Two legs of a motion platform stand side by side on the frame, and this part carries both. Datum: the axis of the levelling foot below, with Y towards the frame's centre.

- Underneath are a steel rim bar that runs along X, 40 mm wide and centred on the datum, and a 40 mm spoke along Y from 20 mm onward.
- Two leg brackets sit on top, with soles of 90 × 72 mm. Their centres are at X ±67.3, Y 17.6. The right one is turned 30° clockwise seen from above, the left one mirrored.
- From each sole's centre, two M8 screws stand at (±36, −26) and reach 11 mm down. Two 6 mm locating pins stand at (±36, 20), 7 mm deep.
- A key and a round anchor head of 13 mm pass down the datum axis.

A leg pushes or pulls with 4.2 kN at worst. The brackets' positions set the machine's accuracy. 90 a year.

The two turned soles reach well past the 40 mm bar, so the part is a plate that spreads out from it. I laser-cut it from 15 mm S235 and weld it to bar and spoke. Welding warps the plate, and a tilted sole shifts its leg, so the top is then milled flat to 12 mm, on all pads of the frame in one setting. The outline has six corners, rounded at 6 mm, and covers both soles completely. It is about 266 mm wide and 122 mm deep.

The thickness comes from the screws. They reach 11 mm down, so 12 mm gives them full thread and keeps their tips off the tube. The four M8 holes are tapped through.

The four pin holes are blind, 7 mm deep with a lead-in. They are reamed in a jig only after the frame is welded and milled, because welding would pull finished holes out of place. A 14 mm hole on the datum axis lets the key and the anchor's head through.

The part in build123d (millimetres):

```python
"""Joint pad."""

import math
from functools import cache
from build123d import *

LEAD_IN = 0.5
DRILL_POINT = 140
FRAME_R = 450
TUBE_W = 40
FRAME_A = FRAME_R * math.cos(math.radians(30))
OUTER_MID = FRAME_A - TUBE_W / 2
KEY_HOLE = 14  # lets a hex key reach the levelling foot, and an M8 floor anchor pass through it
PAD_T = 12
PAD_CORNERS = ((96, -412), (135, -343), (48, -290))
LOW_R, LOW_HALF, FOOT_TURN = 344, 72, 30
SEAT_SLOPE = 15
FOOT_CLEAR = 36
FOOT_THREAD = 8
FOOT_SCREW = (36, -26)
FOOT_DOWEL = (36, 20)
FOOT_AHEAD = FOOT_CLEAR * math.sin(math.radians(SEAT_SLOPE))
DOWEL_D = 6
DOWEL_DEPTH = 7
DOWN = (Align.CENTER, Align.CENTER, Align.MAX)


def spun(*outline):
    """A solid of revolution about Z through the corners (radius, z)."""
    return Solid.revolve(Face(Wire.make_polygon([(r, 0, z) for r, z in outline])), 360, Axis.Z)


def point_of(d):
    return d / 2 / math.tan(math.radians(DRILL_POINT / 2))


def reamed(d, depth, chip_room=1):
    """A blind dowel hole from z = 0 down, with a lead-in."""
    core, floor = d - 0.2, -depth - chip_room
    pilot = [(core / 2, -depth), (core / 2, floor)] if chip_room else [(core / 2, floor)]
    return spun((0, 0), (d / 2 + LEAD_IN, 0), (d / 2, -LEAD_IN), (d / 2, -depth), *pilot, (0, floor - point_of(core)))


FEET = {side: Pos(side * LOW_HALF, OUTER_MID - LOW_R, PAD_T) * Rot(0, 0, -side * FOOT_TURN) * Pos(0, -FOOT_AHEAD) for side in (-1, 1)}  # on the pad
FOOT_SCREWS, FOOT_DOWELS = ([(side * x, y) for side in (-1, 1)] for x, y in (FOOT_SCREW, FOOT_DOWEL))


@cache
def make_joint_pad():
    half = [(x, y + OUTER_MID) for x, y in PAD_CORNERS]
    with BuildPart() as pad:
        with BuildSketch() as outline:
            Polygon(*half, *[(-x, y) for x, y in reversed(half)], align=None)
            fillet(outline.vertices(), 6)
            Circle(KEY_HOLE / 2, mode=Mode.SUBTRACT)
        extrude(amount=PAD_T)
        with Locations(*FEET.values()):
            with Locations(*FOOT_SCREWS):
                Cylinder(FOOT_THREAD / 2, PAD_T, align=DOWN, mode=Mode.SUBTRACT)
            with Locations(*FOOT_DOWELS):
                add(reamed(DOWEL_D, DOWEL_DEPTH, 0), mode=Mode.SUBTRACT)
    return pad.part


result = make_joint_pad()
```
